This panel closes the front end of a jet-driven pool cleaner's upper shell and frames the water outlet.

Datum: machine centre at floor level, y toward this end, z up.
- Shell recess, half plan (x, y): (0, 160.5), (33.5, 155.5), (53.5, 124.5), (65, 96), (66, 58.5), with corner radii 150, 11, 120, 70 and 0. The surrounding surface on the centreline is at z = 104, 94 and 81 at y = 120, 140 and 160.
- ST2.9 screws rise 7.5 mm from seats at (±44, 102, 101) and (0, 140, 82).
- The hood's arch above is 131.6 mm wide inside, its top at z = 148.3. From its upright sides it closes in through (x, z): (65.8, 125.5), (55.5, 145), (46, 147.3) and (28, 148.3), with corner radii 3, 8, 20 and 60.
- A duct ends at y = 79.85, 68 mm wide outside, on a floor at z = 118.
- A flap 2 mm thick hangs from an axis at y = 84.3, z = 146.3, its foot 12° outward. It is 59.8 mm wide at the foot, 24.7 mm from the axis along the flap, with lower corners of 7.5 mm radius, and each side leans out 9° upward. Shut, it must seal against this panel under 1.4 kPa.

Sun and chlorine; 60,000 a year.

The panel is a visible cover in full sun, so it is ASA, injection moulded with a 2.5 mm skin, which thins to about 1.9 mm at the top edge of the wall round the outlet. The bonnet carries on the shell's surface. A 0.25 mm gap all round lets it drop into the recess and under the hood's arch.

The outlet decides the rest. Its mouth is 61 mm wide at the foot and leans out with the flap, leaving about 0.7 mm at each side. A 2 mm collar leads back from the mouth to the duct. Inside it a U-shaped ledge tilts 12°, so the flap lies flat on it. The ledge overlaps the flap's sides by about 1.3 mm; suction of 1.4 kPa on some 1,270 mm² presses them together with 1.8 N, so no gasket is needed. A flange behind the ledge covers the joint with the duct.

Three 6.6 mm bosses under the skin take the screws from below. Their holes are blind, so no screw shows.

The model, in CadQuery:

```python
"""End panel."""

import math
import cadquery as cq

COVER_WALL = 2.5  # hood and end panels
RIB = 2
RIB_DRAFT = 0.6
SEAM = 0.25
PILOT_D = 2.2
BOSS_D = 6.6
SHELL_TOP, NET_PITCH = 129, 20
SHELL_DROP = [  # control net of the crown: fall from the top, a row for each 20 of y, a column for each 20 of x
    (1, 0.5, 0.5, 0.5, 2.5, 4, 4.5, 6.5, 13, 22, 35),
    (1.5, 1, 0.5, 1, 2.5, 4.5, 5, 7, 13.5, 23.5, 38),
    (2.5, 2, 1, 1.5, 3.5, 5.5, 6, 9, 17.5, 31.5, 50),
    (4.5, 4, 3.5, 3.5, 6, 8, 11, 18.5, 32, 51.5, 76),
    (8.5, 8.5, 8.5, 9, 12, 16.5, 25, 39.5, 59.5, 85),
    (15.5, 15.5, 16, 17, 22.5, 31.5, 47.5, 69.5, 97, 129),
    (25, 25, 25, 27.5, 37, 53, 76, 106.5, 142),
    (35, 35, 36, 43, 58, 80.5, 111.5, 150),
    (47, 48, 53, 65.5, 86.5, 116, 154),
    (65, 68, 77.5, 95.5, 122, 158),
    (90, 95, 108, 132, 165),
]
DECK_Y = 58.5
PANEL = [(0, 160.5, 150), (33.5, 155.5, 11), (53.5, 124.5, 120), (65, 96, 70), (66, DECK_Y, 0)]
PANEL_SCREWS = [(44, 102, 101), (-44, 102, 101), (0, 140, 82)]  # x, y, z of the seat
BROW_WALL = [(108, 109), (119, 92.3), (151, 84.3)]  # z, y of the front facet
FACET_ANGLE, FACET_REACH, FACET_LEAN = 42.6, 90.8, 14  # the corner facets
MOUTH_Z, MOUTH_BACK, MOUTH_HALF, MOUTH_FLARE, MOUTH_R = 121.3, 80, 30.5, 9, 8
HOOD_ARCH = [(65.8, 60, 0), (65.8, 125.5, 3), (55.5, 145, 8), (46, 147.3, 20), (28, 148.3, 60)]  # x, z
FLAP_AXIS, FLAP_TILT, FLAP_T, FLAP_BAR_D = (84.3, 146.3), 12, 2, 2.4
FLAP_SEAT, SEAT_FLANGE_HALF, SEAT_FLANGE_Z = 2, 34.4, (116.6, 134.3)  # behind the flap
COLLAR_SIDE = [(MOUTH_BACK - 0.2, 110), (MOUTH_BACK + 0.4, 160), (101, 160), (101, 110)]  # y, z; its back is drafted


def tan(degrees):
    return math.tan(math.radians(degrees))


def both_sides(half):
    """Corners on the +x side, and their mirror images."""
    return [p for p in half if p[0]] + [(-x, y, r) for x, y, r in half[::-1]]


def outline(place, points, grow=0):
    """A closed wire on the workplane through corners (x, y, radius), moved outward by grow."""
    ring = [cq.Vector(x, y, 0) for x, y, _ in points]
    turn = math.copysign(1, sum(a.cross(b).z for a, b in zip(ring, ring[1:] + ring[:1])))
    ends = []
    for k, corner in enumerate(ring):
        a, b = (corner - ring[k - 1]).normalized(), (ring[(k + 1) % len(ring)] - corner).normalized()
        corner = corner + cq.Vector(a.y + b.y, -a.x - b.x, 0) * (turn * grow / (1 + a.dot(b)))
        r = points[k][2]
        r = r and max(r + grow * math.copysign(1, a.cross(b).z * turn), 0.8)
        back = r * math.tan(a.getAngle(b) / 2)
        ends.append((corner - a * back, corner + b * back))
    path = place.moveTo(ends[-1][1].x, ends[-1][1].y)
    for start, end in ends:
        path = path.lineTo(start.x, start.y)
        if (end - start).Length > 1e-6:
            path = path.tangentArcPoint((end.x, end.y), relative=False)
    return path.close()


def prism(points, z_wide, z_narrow, grow=0):
    """The outline at z_wide, drawn in by the draft toward z_narrow."""
    wide = outline(cq.Workplane("XY", origin=(0, 0, z_wide)), points, grow)
    narrow = outline(cq.Workplane("XY", origin=(0, 0, z_narrow)), points, grow - abs(z_narrow - z_wide) * tan(RIB_DRAFT))
    return cq.Workplane(obj=cq.Solid.makeLoft([wide.val(), narrow.val()], True))


def across_x(points):
    """A side profile (y, z), 50 to each side."""
    return cq.Workplane("YZ").polyline(points).close().extrude(50, both=True)


def across_y(points, y0, y1, grow=0):
    """A front profile (x, z), from y0 to y1."""
    return outline(cq.Workplane("XZ", origin=(0, y0, 0)), points, grow).extrude(y0 - y1)


def post(at, d, z_tip, z_root):
    """A boss or core pin, d across at its tip."""
    length = abs(z_root - z_tip)
    return cq.Solid.makeCone(
        d / 2, d / 2 + length * tan(RIB_DRAFT), length, cq.Vector(at[0], at[1], z_tip), cq.Vector(0, 0, z_root - z_tip)
    )


def under(height, depth):
    """The surface that lies so deep below another, square to it."""
    return lambda x, y: height(x, y) - depth * math.hypot(1, (height(x + 2, y) - height(x - 2, y)) / 4, (height(x, y + 2) - height(x, y - 2)) / 4)


def crown_z(x, y):
    """The shell's crown before ridges and scoops."""
    def weights(t):
        k, f = divmod(abs(t) / NET_PITCH, 1)
        return zip((abs(int(k) + i) for i in (-1, 0, 1, 2)), ((1 - f) ** 3 / 6, (3 * f**3 - 6 * f * f + 4) / 6, (1 + 3 * f * (1 + f - f * f)) / 6, f**3 / 6))

    rows = [(SHELL_DROP[min(j, len(SHELL_DROP) - 1)], v) for j, v in weights(y)]
    return SHELL_TOP - sum(row[min(i, len(row) - 1)] * u * v for row, v in rows for i, u in weights(x))


def mouth_plan():
    return both_sides([(MOUTH_HALF, MOUTH_Z, MOUTH_R), (MOUTH_HALF + 35 * tan(MOUTH_FLARE), MOUTH_Z + 35, 0)])


def panel_body(inset):
    """Bonnet and brow wall of an end panel, or the room under them."""
    height = under(crown_z, inset)
    sections = []
    for y in range(54, 167, 8):
        top = [(x, height(x, y)) for x in range(-72, 73, 9)]
        section = (
            cq.Workplane("XZ", origin=(0, y, 0))
            .spline(top, parameters=list(range(len(top))))
            .lineTo(72, 10)
            .lineTo(-72, 10)
            .close()
        )
        sections.append(section.val())
    cos, sin = math.cos(math.radians(FACET_ANGLE)), math.sin(math.radians(FACET_ANGLE))
    levels = []
    for z, y in BROW_WALL:
        reach, y = FACET_REACH - (z - BROW_WALL[1][0]) * tan(FACET_LEAN) - 0.9 * inset, y - 0.88 * inset
        plan = both_sides([((reach - y * sin) / cos, y, 7 - inset), ((reach - 50 * sin) / cos, 50, 0)])
        level = z - 0.58 * inset + 3 * (inset > 0 and z > 150)
        levels.append(outline(cq.Workplane("XY", origin=(0, 0, level)), plan).val())
    return cq.Workplane(obj=cq.Solid.makeLoft(sections)).union(cq.Workplane(obj=cq.Solid.makeLoft(levels, True)))


def collar():
    """The outside of the collar that leads from the duct to the outlet."""
    return across_y(mouth_plan(), MOUTH_BACK - 1, 100, RIB).intersect(across_x(COLLAR_SIDE))


def flap_seat():
    """The U that the shut flap lies against, and the flange behind it that closes the duct's mouth"""
    y, z = FLAP_AXIS
    face = lambda at: y - FLAP_T / 2 / math.cos(math.radians(FLAP_TILT)) - 0.02 + (z - at) * tan(FLAP_TILT)
    back, bar = MOUTH_BACK - 1, y - FLAP_BAR_D / 2 - 0.2
    side = [(back, MOUTH_Z - 1), (face(MOUTH_Z - 1), MOUTH_Z - 1), (face(z - 2), z - 2), (bar, z - 1), (bar - 0.1, z + 1), (back, z + 1)]
    flange = both_sides([(SEAT_FLANGE_HALF, MOUTH_BACK + 2, 0), (SEAT_FLANGE_HALF, MOUTH_BACK - 2, 0)])
    return (
        across_y(mouth_plan(), 70, 100, 0.5)
        .intersect(across_x(side))
        .union(prism(flange, SEAT_FLANGE_Z[1], SEAT_FLANGE_Z[0]))
        .intersect(across_x(COLLAR_SIDE))
        .cut(across_y(mouth_plan(), 70, 100, -FLAP_SEAT))
    )


(z0, y0), (z1, y1) = BROW_WALL[1:]

room = panel_body(COVER_WALL).cut(collar())
for x, y, z in PANEL_SCREWS:
    room = room.cut(cq.Workplane(obj=post((x, y), BOSS_D, z, z + 16)))

panel = (
    panel_body(0)
    .intersect(prism(both_sides(PANEL), 160, 60, 0.5 - SEAM))
    .intersect(across_y(both_sides(HOOD_ARCH), 50, 170, -SEAM))
    .cut(room)
    .cut(across_y(mouth_plan(), 70, 100))
)
lean = cq.Plane(origin=(0, y0, z0), xDir=(1, 0, 0), normal=(0, z0 - z1, y1 - y0))
flare = [
    outline(cq.Workplane(lean).workplane(offset=back).center(0, -z0), mouth_plan(), grow).val()
    for back, grow in ((2, -0.4), (-1, 2.2))
]
panel = panel.cut(cq.Workplane(obj=cq.Solid.makeLoft(flare, True))).union(flap_seat())
for x, y, z in PANEL_SCREWS:
    panel = panel.cut(cq.Workplane(obj=post((x, y), PILOT_D, z + 8.3, z - 1)))

result = panel
```
